In a drone motor that turns at up to 3,700 rpm, the inner rings of two 10 × 19 × 5 bearings must be held exactly 24 mm apart while a screw clamps them on the shaft with about 2 kN. The rings' faces run from 10 to 12.9 mm across, with rubber seals outside that. The part stands in a fixed bore of 17 mm and turns with the shaft. At assembly it is dropped in before the 10 mm shaft, which has a 0.4 mm chamfer and comes in blind from above, through the upper bearing. Yearly need: 400.

A plain sleeve does the clamping. It is 24 mm long, with a 10.1 mm bore that slides on the shaft and an outside of 12.5 mm, which stays on the inner rings and off the seals. At its chamfered end 26 mm² remain, so 2 kN gives 77 MPa, well within 6061.

The harder matter is assembly. A loose sleeve could lie to one side of the 17 mm bore, and the shaft would land on its edge. So I leave a rib, 16.5 mm across and 2 mm wide, near the lower end. It keeps the sleeve within 0.25 mm of centre, and a 0.5 mm chamfer in the top of the bore catches the shaft. Once the shaft is in, the rib turns free of the housing.

The spacer is turned, drilled and parted off in one chucking, so its bore and outside run true.

The part in CadQuery (millimetres):

```python
"""Bearing spacer."""

import cadquery as cq

HUB_POST_H = 40
BEARING_W = 5
BEARING_ZS = (6, HUB_POST_H - BEARING_W)
CAP_BOSS_D = 12.5
BEARING_SPACER_BORE, SPACER_RIB_D, SPACER_RIB_W = 10.1, 16.5, 2     # the bearing spacer; its rib keeps it centred until the shaft is in


def turned(profile):
    """A half section of (radius, z) points, revolved about z."""
    return cq.Workplane("XZ").polyline(profile).close().revolve(360, (0, 0), (0, 1))


def bearing_spacer_profile():
    bore, hub, rib, top = BEARING_SPACER_BORE / 2, CAP_BOSS_D / 2, SPACER_RIB_D / 2, BEARING_ZS[1] - BEARING_ZS[0] - BEARING_W
    return [(bore, 0), (hub, 0), (hub, SPACER_RIB_W), (rib, SPACER_RIB_W), (rib, 2 * SPACER_RIB_W), (hub, 2 * SPACER_RIB_W), (hub, top), (bore + 0.5, top), (bore, top - 0.5)]


result = turned(bearing_spacer_profile())
```
